- Clamps a hand mill to table tops 15 to 30 mm thick, from below.
- Datum: the top of the lower jaw's boss. Its M10 × 1.5 thread runs 22 mm down from there. The upper jaw's face is 43 mm above.
- Top end: carries a loose steel pad with a 6.3 mm hole in a 2 mm floor. The pad's rim stands 5.5 mm above its underside. The pad must stop turning when it meets the table, and never fall off.
- Bottom end: a handwheel with a 10 mm thick hub and a 7.1 mm square hole, fixed for life.
- Thrust up to 2.5 kN, with about 5 N m at the wheel.
- Used daily, in the damp. 5,000 a year.

Both ends have to be closed over another part, which calls for soft steel. C10C wire is cold formed and its thread rolled.

Between wheel and pad there are 46 mm of thread. With the wheel against the boss, the pad's rim is 46 − 22 + 5.5 = 29.5 mm up, so the clamp closes to 13.5 mm. Fully down it opens to 37.5 mm. At 2.5 kN the M10 core carries 2,500 / 52 = 48 MPa.

The bottom is a 7 mm square tenon, peened into a 12 mm dome under the wheel. The top steps down to 6 mm and passes through the pad with 0.3 mm of play. Beyond the pad the tip is hollow and is flared to 8 mm, so the pad stays on but turns freely. The hollow starts only past the pad, so flaring can't swell the tip inside the hole. The flare ends 1.7 mm below the pad's rim and never touches the table.

The model, in OpenSCAD:

```openscad
/*
Clamp screw. z = 0 is the handwheel's underside, and z runs up toward the pad.

WHEEL_X and PAD_X are heights from the mill's shaft axis; on that scale the top of the lower jaw's boss is at -166.
*/

$fn = 96;

CLAMP = 10;
WHEEL_X = -214;
PAD_X = -158;
WHEEL_T = 10;
PAD_T = 2;
// the screw's hollow tip, spread over the pad
FLARE_D = 8;
FLARE_H = 1.5;
SQUARE = 7;
SQUARE_D = 9;
CLAMP_HEAD_D = 12;
CLAMP_HEAD_H = 2.5;
// the tip is hollow only beyond the pad, so it can't swell in the pad's hole
TIP_D = 6;
TIP_BORE = 5;
PAD_PLAY = 0.3;
CLAMP_L = PAD_X - WHEEL_X;
FLARE_AT = CLAMP_L + PAD_T + PAD_PLAY;
eps = 0.01;

// A rivet's round head, on z = 0.
module dome(d, height) {
    radius = (pow(d / 2, 2) + pow(height, 2)) / (2 * height);
    angle = asin(d / 2 / radius);
    steps = 24;
    rotate_extrude()
        polygon(concat(
            [[0, 0]],
            [for (i = [0 : steps - 1])
                let (a = angle * i / steps)
                [radius * sin(a), height - radius + radius * cos(a)]],
            [[d / 2, 0]]
        ));
}

// The square tenon stands on z = 0.
module clamp_screw() {
    translate([0, 0, -eps])
        linear_extrude(WHEEL_T + 2 * eps)
            intersection() {
                square(SQUARE, center = true);
                circle(d = SQUARE_D);
            }
    translate([0, 0, WHEEL_T])
        cylinder(d = CLAMP, h = CLAMP_L - WHEEL_T);
    tip();
}

// The screw's hollow tip, spread by running the clamp up against a cone that lies on its upper jaw.
module tip() {
    rotate_extrude()
        polygon([
            [0, CLAMP_L - eps],
            [TIP_D / 2, CLAMP_L - eps],
            [TIP_D / 2, FLARE_AT],
            [FLARE_D / 2, FLARE_AT + FLARE_H - 0.3],
            [FLARE_D / 2 - 0.3, FLARE_AT + FLARE_H],
            [TIP_BORE / 2, FLARE_AT],
            [0, FLARE_AT]
        ]);
}

union() {
    clamp_screw();
    // peened tight on the handwheel, before it goes into the body
    rotate([180, 0, 0])
        dome(CLAMP_HEAD_D, CLAMP_HEAD_H);
}
```
